- The foremost part of a surveillance aircraft: a fairing round its camera head, open downward.
- Datum: the front face of the payload bay, the centreline, and the bay's underside there.
- Bay outline to continue: 106 mm wide, 79 mm high, corners 6 mm, top and bottom falling away 1.5° from the centre.
- Fixing: four M3 screws through the bay's top and bottom, 9 mm behind its face, ±39 mm. Under each, the bay's end wall has an opening 10.4 mm wide and 5.4 mm high, starting 2.4 mm inside the outline.
- The camera head is 112 mm across, its axis 81 mm ahead. It sinks 42 mm out of the fairing in flight.
- The head hangs from an arm up to 64 mm wide, whose top is 76 mm high.
- The arm's lift stands on the bay's front face, within 24 mm of the centreline, and within 20 mm at its top. It reaches 14 mm ahead, and from 3 to 76.5 mm high.
- A motor hangs 102 mm high; propeller blades sweep 180 mm ahead.
- Load: 100 N down on the nose when someone leans on it.
- 60 a year; rain.

The head is round and has to drop straight out, so the fairing is a drum of 63 mm radius about its axis, joined to the bay by a neck of the bay's own outline. The opening is 117 mm, 2.5 mm clear of the head all round. The drum's upper edge has a 12 mm radius.

The fairing carries only itself and knocks, so 1.4 mm of printed ASA is enough. The roof stays low, but clears the arm, and the lift by 0.6 mm.

Four lugs, 10 mm wide and 5 mm thick, reach 15 mm back through the bay's end wall. Each holds a heat-set insert, so the screws go in from outside. Upper and lower screws are 77 mm apart. 100 N at the nose, 144 mm out and so 153 mm from the screws, shears each with 100 × 153 / 77 / 2 = 99 N.

Two 2 mm flanges stiffen the neck's side walls at the joint. It prints standing on its lugs, with supports.

The model, in build123d:

```python
"""Turret housing. x is forward, y to the left, z up; the bay's front face lies at x = 300, its underside at z = 117."""

import math
from build123d import *

SLIP = 0.2  # play a side between printed pieces
PRINT_WALL = 1.4
INSERT = {3: 4, 4: 6, 5: 7}  # length of the heat-set inserts
POD_HALF = 53
POD_Z = (64, 269)
POD_R = 6
DRAFT = 1.5
NOSE_TOP = 196
BAY_MOUTH = 2.4
BAY_END, TURRET_X, TURRET_R, TURRET_Z, OPENING_D = 300, 381, 63, (116, 198), 117
NECK_Z, TURRET_EDGE, END_WALL = 117, 12, 2
LUG = (15, 10, 5)
TURRET_SCREW = (291, 39)


def tan(angle):
    return math.tan(math.radians(angle))


def block(xs, ys, zs, mode=Mode.ADD):
    """A box between two values on each axis."""
    with Locations((sum(xs) / 2, sum(ys) / 2, sum(zs) / 2)):
        Box(*(abs(b - a) for a, b in (xs, ys, zs)), mode=mode)


def round_bar(d, start, end, mode=Mode.ADD):
    way = Vector(end) - Vector(start)
    with Locations(Plane(start, z_dir=way)):
        Cylinder(d / 2, way.length, align=(Align.CENTER, Align.CENTER, Align.MIN), mode=mode)


def bore(d, start, end):
    round_bar(d, start, end, Mode.SUBTRACT)


def outline(corners, plane=Plane.XY):
    """A sketch through corners (u, v) or (u, v, radius)."""
    with BuildSketch(plane) as sketch:
        Polygon(*[c[:2] for c in corners], align=None)
        if sketch.faces()[0].normal_at().Z < 0:
            Polygon(*[c[:2] for c in corners[::-1]], align=None, mode=Mode.REPLACE)
        for u, v, *radius in corners:
            if radius and radius[0]:
                fillet(sketch.vertices().sort_by_distance((u, v, 0))[0], radius[0])
    return sketch.sketch


def prism_x(corners, xs, mode=Mode.ADD):
    """corners are (y, z)."""
    extrude(outline(corners, Plane.YZ.offset(xs[0])), xs[1] - xs[0], mode=mode)


def insert_hole(size, mouth, way, beyond=2):
    """The hole of a heat-set insert, with room under it for the screw's tip."""
    bore(size + 1, mouth, Vector(mouth) + Vector(way) * (INSERT[size] + beyond))


def ridged(half, bottom, top, radius, keel=DRAFT):
    """A section (y, z) whose top and bottom fall away from the centreline by the draft."""
    fall, rise = (half * tan(angle) for angle in (DRAFT, keel))
    return [(0, bottom), (half, bottom + rise, radius), (half, top - fall, radius), (0, top), (-half, top - fall, radius), (-half, bottom + rise, radius)]


def pod_section(inset=0, top=POD_Z[1], bottom=POD_Z[0]):
    return ridged(POD_HALF - inset, bottom + inset, top - inset, POD_R - inset)


BAY_INNER = POD_HALF - PRINT_WALL


def turret_screws():
    """On the bay's top and underside, square to them."""
    x, y = TURRET_SCREW
    return [Pos(x, 0, z) * Rot(turn - hand * DRAFT, 0, 0) * Pos(0, hand * y, 0) for z, turn in ((NOSE_TOP, 0), (NECK_Z, 180)) for hand in (1, -1)]


LUG_FACE, LUG_ROOT = -BAY_MOUTH - SLIP, BAY_END - TURRET_SCREW[0]  # from a screw's seat

with BuildPart() as housing:
    for inset, mode in ((0, Mode.ADD), (PRINT_WALL, Mode.SUBTRACT)):
        with BuildPart(mode=mode):
            prism_x(pod_section(inset, NOSE_TOP, NECK_Z), (BAY_END, TURRET_X))
            with BuildPart() as drum:
                round_bar(2 * (TURRET_R - inset), (TURRET_X, 0, TURRET_Z[0] + inset), (TURRET_X, 0, TURRET_Z[1] - inset))
                fillet(drum.edges().sort_by(Axis.Z)[-1], TURRET_EDGE - inset)
                fillet(drum.edges().sort_by(Axis.Z)[0], 3 - inset)
    for hand in (1, -1):
        block((BAY_END, BAY_END + END_WALL), (hand * (TURRET_SCREW[1] + LUG[1] / 2 - 1), hand * (BAY_INNER + 0.5)), (NECK_Z + POD_R, NOSE_TOP - POD_R))  # flange
    tip, back = LUG_ROOT - LUG[0], LUG_FACE - LUG[2]
    lug = outline([(tip, LUG_FACE - 0.8), (tip + 0.8, LUG_FACE), (LUG_ROOT, LUG_FACE), (LUG_ROOT, -1), (LUG_ROOT + 22, -1), (LUG_ROOT + 4, back), (tip + 0.8, back), (tip, back + 0.8)], Plane.XZ)
    for place in turret_screws():
        extrude(place * lug, LUG[1] / 2, both=True)
        with Locations(place):
            insert_hole(3, (0, 0, LUG_FACE), (0, 0, -1))
    bore(OPENING_D, (TURRET_X, 0, TURRET_Z[0]), (TURRET_X, 0, TURRET_Z[0] + 5))

result = housing.part
```
